- Rear shell of a toy robot's gearmotor; 10,000 a year.
- Datum: motor axis, midway along the unit; x forward.
- Holds a motor 20 mm across, 15 over its top and bottom flats, from x = −20.3 to 4.7, with a 10 × 2 mm tail boss. Stalled, it twists with 8 mN m.
- A nose shell meets it at x = 5.5. Its hooks reach radius 10.7 and catch at x = 2.8: one 5 mm wide below, two above at 4.95 to 5.7 mm either side.
- The nose's top has an open recess over a latch arm, 10.2 mm wide, narrowing from x = 8.7 to 13.9. Cover it.
- It stands on two 4.8 mm studs, 12.2 mm below the axis, at x = −20 and 4 mm either side. Other builds also use studs at x = −12 and −4.
- A flat lead, 5.6 × 1.4 mm, leaves rearward 9 mm above the axis.
- Gear hubs turn at x = −24.1.

The shell must stop the motor from turning, snap to the nose and stand on studs, so it is one injection moulding in ABS.

A barrel of 11.8 mm radius, flattened to 22.6 mm wide, blends into a 15.8 mm sole with six stud sockets. The rear ends at x = −23.9, just clear of the gears. One long slide forms the bore, which narrows from 10.35 to 10.1 mm radius so that it draws. Four ribs bear on the motor's flats, 4.2 mm either side of the axis. They take the stall torque with about 8/8.4 = 1 N.

Three windows take the hooks, which catch by about 0.35 mm. They go right through the wall, so no undercut is needed inside. A tongue on the upper front edge fills the nose's recess and covers the latch arm. At the rear a slot 6.2 mm wide lets the lead out through the bevelled top edge.

The model, in build123d:

```python
"""Motor case."""

import math
from build123d import *

MODULE, PLAY = 8, 0.2
PLATE_H, BRICK_H, ROOF = 3.2, 9.6, 1.2
STUD_D = 4.8
TUBE_BORE = 4.6
HOLE_Z = 5.8
STUD_GRIP, TUBE_GRIP = 0.1, 0.02  # interference between studs and the walls, which spring, and the tubes, which hardly do
DRAFT = 0.5
SLOPE = math.tan(math.radians(DRAFT))
SOCKET_H = PLATE_H - ROOF
TUBE_D = MODULE * math.sqrt(2) - STUD_D + TUBE_GRIP
POST_D = MODULE - STUD_D + TUBE_GRIP
WHEEL_TEETH = 24
PINION_TEETH = 8
PINION_RISE = (WHEEL_TEETH + PINION_TEETH) / 2
MOTOR_RISE = PINION_RISE + HOLE_Z - BRICK_H
MOTOR_END, MOTOR_R, MOTOR_FLAT = 23.9, 11.8, 11.3
SOLE_W = 2 * MODULE - PLAY
SEAM_X = 5.5
CASE_BEVEL, CASE_SKIRT = (3.4, 4), 2.2
TONGUE = [(SEAM_X - 1, 5), (8.6, 5), (13.8, 2)]
WINDOW_X, WINDOW_Y = (0.5, 3), (4.8, 7.4)
CASE_BORE_R = 10.35
CASE_FLOOR_Z = -9.1
TAB_W = 5
LATCH_PLAY = 0.2
CAN_FLATS = 15
CAN_L = 25
CAN_X = 4.7
CAN_TAIL = (10, 2)
CASE_BACK_X = CAN_X - CAN_L - CAN_TAIL[1] - 0.1
CORE_D = 1.4
LEAD_SLOT_W = 4 * CORE_D + 0.6
LOW = (Align.CENTER, Align.CENTER, Align.MIN)


def socket_span(studs):
    """Between the walls that grip a row of studs."""
    return (studs - 1) * MODULE + STUD_D - STUD_GRIP


def grippers(nx, ny):
    """The tubes, or under a single row the posts, that stand between studs."""
    with BuildSketch() as section:
        with GridLocations(MODULE, MODULE, max(nx - 1, 1), max(ny - 1, 1)):
            Circle((TUBE_D if min(nx, ny) > 1 else POST_D) / 2)
            if min(nx, ny) > 1:
                Circle(TUBE_BORE / 2, mode=Mode.SUBTRACT)
    return section.sketch


def stud_socket(nx, ny):
    with BuildSketch() as section:
        Rectangle(socket_span(nx), socket_span(ny))
        add(grippers(nx, ny), mode=Mode.SUBTRACT)
    return section.sketch


def along_x(x):
    return Plane.YZ.offset(x)


def drafted_bore(radius, floor_x, end_x):
    """A bore along x that has this radius at the motor's seam, and narrows toward its floor."""
    way = math.copysign(1, end_x - floor_x)
    small, length = radius - abs(SEAM_X - floor_x) * SLOPE, abs(end_x - floor_x)
    with BuildPart() as bore:
        with Locations(Plane((floor_x, 0, 0), x_dir=(0, 1, 0), z_dir=(way, 0, 0))):
            Cone(small, small + length * SLOPE, length, align=LOW)
    return bore.part


def motor_section(skirt=False):
    """The barrel on its sole; a skirt fills the corners between them."""
    waist = SOLE_W / 2 + (MOTOR_FLAT - 0.3 - SOLE_W / 2 if skirt else 0.2)
    with BuildSketch() as section:
        Circle(MOTOR_R)
        Polygon((-SOLE_W / 2, -MOTOR_RISE), (SOLE_W / 2, -MOTOR_RISE), (waist, -3.4), (-waist, -3.4), align=None)
    return section.sketch


def tongue(play=0.0):
    """Plan of the case's tongue, which lies in the top of the nose."""
    edge = [(x + play, y + play) for x, y in TONGUE]
    with BuildSketch() as plan:
        Polygon(*[(x, -y) for x, y in edge], *edge[::-1], align=None)
    return plan.sketch


def case_room(end_x):
    """What the case's long core forms: the bore, a floor over the stud sockets, and four ribs on the can's flats."""
    rib_y, rib_end = 4.2, -2
    rise = (rib_end - CASE_BACK_X) * SLOPE
    with BuildPart() as room:
        add(drafted_bore(CASE_BORE_R, CASE_BACK_X, end_x))
        with BuildSketch(Plane.XZ):
            Polygon((CASE_BACK_X, -MOTOR_R), (0, -MOTOR_R), (0, CASE_FLOOR_Z - 0.2), (CASE_BACK_X, CASE_FLOOR_Z + 0.05), align=None)
            Polygon((CASE_BACK_X, CAN_FLATS / 2 + 0.3), (CASE_BACK_X + CASE_BEVEL[0], MOTOR_R), (CASE_BACK_X, MOTOR_R), align=None)
        extrude(amount=MOTOR_R, both=True, mode=Mode.SUBTRACT)
        for y, up in ((y, up) for y in (-rib_y, rib_y) for up in (-1, 1)):
            for x, thick, z in ((CASE_BACK_X, 1.3, CAN_FLATS / 2), (rib_end, 0.9, CAN_FLATS / 2 + rise)):
                with BuildSketch(along_x(x)):
                    with Locations((y, up * (z + 2))):
                        Rectangle(thick, 4)
            loft(mode=Mode.SUBTRACT)
    return room.part


with BuildPart() as case:
    extrude(along_x(-MOTOR_END) * motor_section(), amount=MOTOR_END + TONGUE[-1][0])
    extrude(along_x(-MOTOR_END) * motor_section(skirt=True), amount=CASE_SKIRT)
    with BuildSketch():
        with Locations((-MOTOR_END, 0)):
            Rectangle(2 * MOTOR_END, 2 * MOTOR_FLAT, align=(Align.MIN, Align.CENTER))
    extrude(amount=MOTOR_RISE + 1, both=True, taper=DRAFT, mode=Mode.INTERSECT)
    with BuildSketch():
        with Locations((SEAM_X, 0)):
            Rectangle(MOTOR_END, 3 * MOTOR_R, align=(Align.MIN, Align.CENTER))
        add(tongue(), mode=Mode.SUBTRACT)
    extrude(amount=MOTOR_RISE, both=True, mode=Mode.SUBTRACT)
    with Locations((SEAM_X, 0, -MOTOR_RISE)):
        Box(MOTOR_END, 2 * MOTOR_R, MOTOR_RISE, align=(Align.MIN, Align.CENTER, Align.MIN), mode=Mode.SUBTRACT)
    with BuildSketch(Plane.XZ):
        Polygon((-MOTOR_END, MOTOR_R - CASE_BEVEL[1]), (CASE_BEVEL[0] - MOTOR_END, MOTOR_R), (-MOTOR_END, MOTOR_R), align=None)
    extrude(amount=MOTOR_R, both=True, mode=Mode.SUBTRACT)
    add(case_room(MOTOR_END), mode=Mode.SUBTRACT)
    extrude(Pos(-1.5 * MODULE, 0, -MOTOR_RISE) * stud_socket(3, 2), amount=SOCKET_H, mode=Mode.SUBTRACT)
    # Latch windows: two on top, one in the sole
    with BuildSketch():
        with Locations(*[(sum(WINDOW_X) / 2, hand * sum(WINDOW_Y) / 2) for hand in (-1, 1)]):
            Rectangle(WINDOW_X[1] - WINDOW_X[0], WINDOW_Y[1] - WINDOW_Y[0])
    extrude(amount=MOTOR_R, mode=Mode.SUBTRACT)
    with Locations((sum(WINDOW_X) / 2, 0, -MOTOR_RISE)):
        Box(WINDOW_X[1] - WINDOW_X[0], TAB_W + 2 * LATCH_PLAY, MOTOR_RISE, align=LOW, mode=Mode.SUBTRACT)
    # Way out for the lead
    with Locations((-MOTOR_END, 0, CAN_FLATS / 2 - 0.3)):
        Box(2 * CASE_BEVEL[0], LEAD_SLOT_W, MOTOR_R, align=LOW, mode=Mode.SUBTRACT)

result = case.part
```
